Each cheek of a camera head has an assembly opening, 38 mm wide and 71 mm high with round ends, which needs a cover that goes on last, from outside. Round the opening runs a recess 44 × 77 mm and 1.25 mm deep, centred 18.5 mm below the tilt axis. The head is a body of revolution: a 52.5 mm radius dome that widens, from 8 to 62 mm below the tilt axis, to 57 mm radius through two equal tangent arcs. Catches at the opening's two long edges, 16 mm below the tilt axis, are 12 mm high and end 37 mm from the head's middle plane. The cover sees dirt and drips but no load. With two per head, 100 are needed yearly.

The cover must continue a double-curved surface and carry hooks on its back, so it is sintered in PA12 and painted with the head; a mould would not pay for 100 a year.

Its shell is 1.2 mm thick and follows the head's own form, so it lies flush in the 1.25 mm recess. The outline is 43.4 × 76.4 mm, which leaves a 0.3 mm gap all round for paint and tolerance.

Two hooks, 8 mm wide and 1 mm thick, reach in behind the catches. Each barb overlaps its catch by 1.2 mm. Over a free length of about 11 mm, snapping in strains the hook by 1.5 × 1 × 1.2 / 11² = 1.5%, which nylon can take. The sloped barbs spring inward as the cover is pressed home; their square backs then hold it, so it is not made for frequent removal. Both hooks sit at one height and the cover is symmetrical about its middle, so one shape fits both cheeks.

The part in CadQuery (millimetres):

```python
"""Side cover."""

import cadquery as cq

FOAM_SET = 2
BAY_TOP = 89
DECK_T = 3
DECK_Z = BAY_TOP + FOAM_SET + DECK_T
BASE_R = 57
BASE_H = 38
TILT_Z, DOME_R, SKIRT_GAP, WAIST = 196, 52.5, 0.8, (-62, -8)
SKIRT_Z = DECK_Z + BASE_H + SKIRT_GAP - TILT_Z
COVER, COVER_Z, COVER_T, COVER_LEDGE = (44, 77), -18.5, 1.2, 3
HOOK_Z, HOOK_W, HOOK_T, HOOK_Y, BARB = -16, 8, 1, 37, 1.2  # each hook is 11 long, and is strained by 1.5% as it snaps


def head_body(depth=0):
    """The head's outer form, less depth all round."""
    wide, slim = BASE_R - depth, DOME_R - depth
    foot = SKIRT_Z - bool(depth)
    turn = ((wide + slim) / 2, sum(WAIST) / 2)
    return (
        cq.Workplane("XZ")
        .moveTo(0, foot)
        .lineTo(wide, foot)
        .lineTo(wide, WAIST[0])
        .tangentArcPoint(turn, relative=False)
        .tangentArcPoint((slim, WAIST[1]), relative=False)
        .lineTo(slim, 0)
        .tangentArcPoint((0, slim), relative=False)
        .close()
        .revolve(360, (0, 0, 0), (0, 1, 0))
    )


def cover_prism(inset):
    """The outline of the side covers, less inset, drawn through the head."""
    return (
        cq.Workplane("XZ")
        .center(0, COVER_Z)
        .slot2D(COVER[1] - 2 * inset, COVER[0] - 2 * inset, 90)
        .extrude(-(BASE_R + 1))
    )


HOOK_X = COVER[0] / 2 - COVER_LEDGE  # the edge of the opening under the cover


def cover_hooks():
    x, y = HOOK_X - 0.1, HOOK_Y - 0.1
    return (
        cq.Workplane("XY", origin=(0, 0, HOOK_Z))
        .polyline([
            (x - HOOK_T, y - 2.5),
            (x, y - 2.5),
            (HOOK_X + BARB, y - 0.5),
            (HOOK_X + BARB, y),
            (x, y),
            (x, BASE_R),
            (x - HOOK_T, BASE_R),
        ])
        .close()
        .extrude(HOOK_W / 2, both=True)
        .mirror("YZ", (0, 0, 0), union=True)
        .intersect(head_body(COVER_T / 2))
    )


cover = (
    head_body()
    .cut(head_body(COVER_T))
    .intersect(cover_prism(0.3))
    .union(cover_hooks())
)

result = cover
```
